This part closes the drive end of a 300 W servo motor and bolts it to the machine; 12,000 are needed a year. From the flange face (z = 0, motor behind), the machine takes a 76 mm square flange, a 70 h7 pilot 3 mm high and four M5 screws on a 90 mm circle, with their heads behind the flange. The housing, 75 mm square with a 67 mm bore, starts at z = -10 and is sealed by a 1.5 mm O-ring; four M4 screws at (±33.5, ±21.5) come through it to z = -3, and a 2 mm dowel at (22, -30.5) clocks it. A 32 × 10 bearing has its front face at z = -3, its outer ring clamped from behind by an M33 × 0.75 nut 3 mm thick. A 24 × 4 shaft seal has its front at z = 2.5. The bearing brings 250 N radially and 196 N forward. Windings begin at z = -16, outside a 39 mm circle.

One piece must hold pilot, bearing and housing in line, so I die-cast it in A380 and turn the fits. The flange is 10 mm thick, which gives the M4 screws 7 mm of thread. At the corners it drops to 8 mm, with the housing's corner flutes continued into it, so that the M5 heads have room.

Behind the flange, a 66.98 mm spigot 4.5 mm long centres the housing. Its groove squeezes the O-ring from 1.5 to 1.2 mm. The bearing hub is 38 mm across, which leaves about 2.6 mm of wall at the undercut where the nut's thread runs out. The 27 mm shoulder opening lets only the outer ring bear.

Solid metal between hub and spigot would cool slowly and sink, so it is cored out, with six 2.5 mm ribs to carry the radial load. Twelve small pockets round the pilot do the same for the flange's thick corners. This room and these pockets have 3° of draft or more. The walls of the corner flutes are only 2 mm high, but straight ones would drag in the die, so they too have 3° and open toward the housing. At the joint that sets them back 0.1 mm from the housing's flutes, and it takes nothing from the room beside the M5 heads.

CAD program (CadQuery, mm):

```python
"""Front bracket."""

import math
import cadquery as cq

LEAD_IN = 0.5  # chamfer on bores, spigots and shaft ends
JIG_DRILL_POINT = 118
DOWEL_D = 2
DOWEL_IN = 4.5
FLANGE = 76
FLANGE_CIRCLE = 100  # over the corners
FLANGE_T = 10
FLANGE_CORNER_T = 8  # under the mounting bolts
FLANGE_DRAFT = 1.5
FLANGE_EDGE_R = 1.4  # the back edge, which runs down to the floors of the housing's grooves
PILOT_D, PILOT_H = 70, 3  # h7
MOUNT_CIRCLE, MOUNT_HOLE = 90, 5.5  # for M5
FRONT_HUB_D, FRONT_HUB_END = 38, -16
FRONT_FLOOR, FRONT_ROOM_D = -1.5, 62
SEAL_D, SEAL_W, SEAL_FACE, SEAL_STOP_D = 24, 4, 2.5, 21  # lip seal 16 x 24 x 4 and its shoulder
FACE_POCKET_R, FACE_POCKET_W, FACE_POCKET_DEPTH, FACE_POCKET_ANGLES = 37.6, 3.8, 5.5, ((22.5, 24), (42, 47), (61.5, 67.5))  # cored against sinking
RIBS, RIB_T, RIB_R = 6, 2.5, 0.8  # in the cored room
CORE_DRAFT = 3
FIN_W = 2
FIN_PLACES = (2.5, 7.5, 12.5, 18.5, 24.5)  # each side of the middle
FLUTE_AT, FLUTE_R = FIN_PLACES[-1] + FIN_W / 2, 8  # corner flutes, which clear the mounting bolts
TIE_X = 33.5
TIE_Y = 21.5
FRAME_DOWEL = (22, -30.5)
FRONT_BORE = 67
SPIGOT_L, SPIGOT_PLAY = 4.5, 0.02
GLAND_W, GLAND_DEPTH, GLAND_LAND = 2, 1.2, 1
FRONT_BEARING = (12, 32, 10, 18.4)  # 6201
FRONT_BEARING_FACE = -3
FRONT_BEARING_BACK = FRONT_BEARING_FACE - FRONT_BEARING[2]
NUT_THREAD = 33
UNDERCUT_D, UNDERCUT_W, UNDERCUT_Z = 33.3, 1.5, FRONT_BEARING_BACK + 0.2  # where the nut's thread runs out


def polar(radius, angle):
    return radius * math.cos(math.radians(angle)), radius * math.sin(math.radians(angle))


def corners(x, y):
    return [(x, y), (-x, y), (-x, -y), (x, -y)]


def lean(depth, angle):
    return depth * math.tan(math.radians(angle))


TIES = corners(TIE_X, TIE_Y)
MOUNTS = [polar(MOUNT_CIRCLE / 2, 45 + 90 * k) for k in range(4)]
DOWEL_DEPTH = DOWEL_IN + 0.2


def half_section(points):
    """A closed outline of (radius, z), to be revolved about Z."""
    return cq.Workplane("XZ").polyline(points).close()


def dowel_hole():
    """A blind reamed hole that goes down from z = 0."""
    r = DOWEL_D / 2
    return half_section([(0, 0), (r, 0), (r, -DOWEL_DEPTH), (0, -DOWEL_DEPTH - lean(r, 90 - JIG_DRILL_POINT / 2))]).revolve()


def flutes():
    return cq.Sketch().push(corners(FLUTE_AT + 15, FLUTE_AT + 15)).rect(30, 30).reset().vertices().fillet(FLUTE_R)


def spigot_outline(bore, root, way):
    """A bracket's spigot with its O-ring groove, from its root to its end."""
    r = (bore - SPIGOT_PLAY) / 2
    steps = [(r, 0), (r, GLAND_LAND), (bore / 2 - GLAND_DEPTH, GLAND_LAND), (bore / 2 - GLAND_DEPTH, GLAND_LAND + GLAND_W), (r, GLAND_LAND + GLAND_W),
             (r, SPIGOT_L - LEAD_IN), (r - LEAD_IN, SPIGOT_L)]
    return [(radius, root + way * height) for radius, height in steps]


def bracket_pocket(hub, rim, floor, top, rib_top):
    """The cored room between a bracket's hub and its rim, less the ribs that stand in it."""
    slant = lean(floor - top, CORE_DRAFT)
    room = (
        half_section([(hub / 2, top), (hub / 2 + slant, floor), (rim / 2 - slant, floor), (rim / 2, top)])
        .revolve()
        .faces(">Z").edges().fillet(1.5)
    )
    rib_h = floor + 1 - rib_top
    ribs = (
        cq.Workplane("XY", origin=(0, 0, floor + 1))
        .polarArray(rim / 2 - 6, 30, 360, RIBS)
        .rect(22, RIB_T + 2 * lean(rib_h, CORE_DRAFT))
        .extrude(-rib_h, taper=CORE_DRAFT)
    )
    # the ribs' roots and ends, without the room's own circles and its seams at y = 0
    return (
        room.cut(ribs)
        .edges()
        .filter(lambda e: e.geomType() != "CIRCLE" and e.Center().z > rib_top + 0.1 and abs(e.Center().y) > 0.1)
        .fillet(RIB_R)
    )


def flange_outline():
    return cq.Sketch().rect(FLANGE, FLANGE).circle(FLANGE_CIRCLE / 2, mode="i").vertices().fillet(2)


def front_plate():
    plate = (
        cq.Workplane("XY")
        .placeSketch(flange_outline())
        .extrude(-FLANGE_T, taper=FLANGE_DRAFT)
        .faces("<Z").edges().fillet(FLANGE_EDGE_R)
    )
    # opens toward the housing, to leave the die
    corner_cuts = cq.Workplane("XY", origin=(0, 0, -FLANGE_CORNER_T)).placeSketch(flutes()).extrude(-FLANGE_T, taper=-CORE_DRAFT)
    return plate.cut(corner_cuts)


def arc_slot(first, last, width, z):
    """The outline of a face pocket at height z."""
    r = width / 2
    outer, inner, middle = FACE_POCKET_R + r, FACE_POCKET_R - r, (first + last) / 2
    (x0, y0), (dx0, dy0) = polar(FACE_POCKET_R, first), polar(r, first - 90)
    (x1, y1), (dx1, dy1) = polar(FACE_POCKET_R, last), polar(r, last + 90)
    return (
        cq.Workplane("XY", origin=(0, 0, z))
        .moveTo(*polar(outer, first))
        .threePointArc(polar(outer, middle), polar(outer, last))
        .threePointArc((x1 + dx1, y1 + dy1), polar(inner, last))
        .threePointArc(polar(inner, middle), polar(inner, first))
        .threePointArc((x0 + dx0, y0 + dy0), polar(outer, first))
        .close()
        .val()
    )


def face_pockets():
    """Pockets round the pilot, each side of the frame screws, which keep the flange's corners from sinking."""
    floor_w = FACE_POCKET_W - 2 * lean(FACE_POCKET_DEPTH + 1, CORE_DRAFT + 1)
    pockets = [
        cq.Solid.makeLoft([arc_slot(first, last, floor_w, -FACE_POCKET_DEPTH), arc_slot(first, last, FACE_POCKET_W, 1)], True)
        for first, last in FACE_POCKET_ANGLES
    ]
    return (
        cq.Workplane(obj=cq.Compound.makeCompound(pockets))
        .mirror("XZ", union=True)
        .mirror("YZ", union=True)
    )


def front_pocket():
    return bracket_pocket(FRONT_HUB_D, FRONT_ROOM_D, FRONT_FLOOR, FRONT_HUB_END - 1, -FLANGE_T - 2)


FRONT_SHOULDER_D, FRONT_RELIEF = 27, FRONT_BEARING_FACE + 0.6  # the shoulder bears on the outer ring only

seat, undercut, thread, seal = FRONT_BEARING[1] / 2, UNDERCUT_D / 2, NUT_THREAD / 2, SEAL_D / 2
pilot = half_section([(0, PILOT_H), (PILOT_D / 2 - LEAD_IN, PILOT_H), (PILOT_D / 2, PILOT_H - LEAD_IN), (PILOT_D / 2, 0), (0, 0)]).revolve()
spigot = half_section([(0, -FLANGE_T), *spigot_outline(FRONT_BORE, -FLANGE_T, -1), (FRONT_HUB_D / 2 + 2, -FLANGE_T - SPIGOT_L),
                       (FRONT_HUB_D / 2 + 2, FRONT_HUB_END), (0, FRONT_HUB_END)]).revolve()
bore = half_section([(0, PILOT_H), (seal + LEAD_IN, PILOT_H), (seal, PILOT_H - LEAD_IN), (seal, SEAL_FACE - SEAL_W), (SEAL_STOP_D / 2, SEAL_FACE - SEAL_W),
                     (SEAL_STOP_D / 2, FRONT_RELIEF), (FRONT_SHOULDER_D / 2, FRONT_RELIEF),
                     (FRONT_SHOULDER_D / 2, FRONT_BEARING_FACE), (seat, FRONT_BEARING_FACE), (seat, UNDERCUT_Z + UNDERCUT_W), (undercut, UNDERCUT_Z + UNDERCUT_W),
                     (undercut, UNDERCUT_Z), (thread, UNDERCUT_Z), (thread, FRONT_HUB_END), (0, FRONT_HUB_END)]).revolve()

bracket = (
    front_plate()
    .union(pilot)
    .union(spigot)
    .cut(front_pocket())
    .cut(face_pockets())
    .cut(bore)
    .copyWorkplane(cq.Workplane("XY", origin=(0, 0, PILOT_H)))
    .pushPoints(MOUNTS)
    .hole(MOUNT_HOLE)
    .pushPoints(TIES)  # M4
    .hole(4)
    .cut(dowel_hole().rotate((0, 0, 0), (1, 0, 0), 180).translate((*FRAME_DOWEL, -FLANGE_T)))
)

result = bracket
```
